- Links a motorcycle's wheel hub to the ring gear of its speedometer drive. One per drive, 40,000 a year.
- Heights run from the wheel bearing's face along the axle.
- Hub: a 6 mm hole centred 27 mm from the axle, mouth at 8 mm, floor at 3 mm.
- Gear's end: 28.5 mm round with two flats 27 mm apart, from 13.56 to 15.16 mm, where a 29.3 mm shoulder begins.
- A fixed thrust washer, 32 mm across, has its face at 13.41 mm and keeps the part on.
- The gearbox's rim, 42.6 mm across at 15.6 mm, does not turn. It needs cover from thrown water and grit.
- Everything must turn within 40 mm of the axle.
- Carries 1.2 N m both ways, and a 150 N knock along the wheel's radius at the end that enters the hub.
- Salt water.

One stamping can reach from the gear's flats to the hub and shield the rim on the way. I use 1.52 mm C45 in a progressive die.

The disc is 47 mm across, so it overhangs the 42.6 mm rim by 2.2 mm, with a gap of 0.44 mm. Its hole has 0.15 mm of play on the gear's round and flats.

A 5 mm tang bends down at the edge, its outer face 28 mm from the axle. Measured over the plate it is 11.5 mm high, which puts its tip at 3.66 mm, inside the hole and off its floor. Rounded corners help it find the hole.

The knock sizes the steel. 150 N along the radius at the tip, 10.7 mm from the plate's middle, gives about 840 MPa in the 5 x 1.52 mm section. Soft C45 would bend, so I harden the part, then plate and bake it. The inside bend radius is 2.3 mm, 1.5 thicknesses, to avoid cracks.

CAD program (FreeCAD, mm):

```python
"""Drive plate, upside down: z = 0 is the face against the gear's shoulder, at 15.16 mm on the axle, and z runs towards the hub."""

from math import acos, atan, cos, hypot, sin

import FreeCAD as App
import Part
from FreeCAD import Vector

BLEND = 0.8
KEY_D = 28.5
KEY_FLATS = 27
KEY_PLAY = 0.15
PLATE_D, TANG_WIDTH, TANG_HEIGHT, TANG_ROUND = 47, 5, 11.5, 2
TANG_Y = 28
PLATE_T, NECK_Y, BEND_R = 1.52, 23.5, 2.3
BEND_Y = TANG_Y - PLATE_T - BEND_R
SHOULDER = atan(NECK_Y / (TANG_WIDTH / 2)) - acos(PLATE_D / 2 / hypot(TANG_WIDTH / 2, NECK_Y))  # where the teardrop leaves the disc


def plate_outline(reach):
    """The teardrop, with its tang lying flat as far as reach."""
    x, y = PLATE_D / 2 * cos(SHOULDER), PLATE_D / 2 * sin(SHOULDER)
    start, end = Vector(x, y, 0), Vector(-x, y, 0)
    lines = Part.makePolygon([
        start,
        Vector(TANG_WIDTH / 2, NECK_Y, 0),
        Vector(TANG_WIDTH / 2, reach, 0),
        Vector(-TANG_WIDTH / 2, reach, 0),
        Vector(-TANG_WIDTH / 2, NECK_Y, 0),
        end,
    ])
    arc = Part.Arc(end, Vector(0, -PLATE_D / 2, 0), start).toShape()
    outline = Part.Face(Part.Wire(lines.Edges + [arc])).extrude(Vector(0, 0, PLATE_T))
    neck = [e for e in outline.Edges if abs(e.CenterOfMass.y - NECK_Y) < 1e-3]
    return outline.makeFillet(BLEND, neck)


def plate_hole():
    width = KEY_FLATS + KEY_PLAY
    flats = Part.makeBox(width, PLATE_D, PLATE_T, Vector(-width / 2, -PLATE_D / 2, 0))
    return Part.makeCylinder((KEY_D + KEY_PLAY) / 2, PLATE_T).common(flats)


section = Part.Face(Part.makePolygon([
    Vector(-TANG_WIDTH / 2, BEND_Y, 0),
    Vector(TANG_WIDTH / 2, BEND_Y, 0),
    Vector(TANG_WIDTH / 2, BEND_Y, PLATE_T),
    Vector(-TANG_WIDTH / 2, BEND_Y, PLATE_T),
    Vector(-TANG_WIDTH / 2, BEND_Y, 0),
]))
bend = section.revolve(Vector(0, BEND_Y, PLATE_T + BEND_R), Vector(1, 0, 0), 90)

tang = Part.makeBox(
    TANG_WIDTH,
    PLATE_T,
    TANG_HEIGHT - PLATE_T - BEND_R,
    Vector(-TANG_WIDTH / 2, TANG_Y - PLATE_T, PLATE_T + BEND_R),
)
corners = [
    e for e in tang.Edges
    if abs(e.CenterOfMass.z - TANG_HEIGHT) < 1e-3 and abs(e.CenterOfMass.y - (TANG_Y - PLATE_T / 2)) < 1e-3
]
tang = tang.makeFillet(TANG_ROUND, corners)

plate = plate_outline(BEND_Y).cut(plate_hole()).fuse(bend).fuse(tang).removeSplitter()

result = plate
Part.show(result)
```
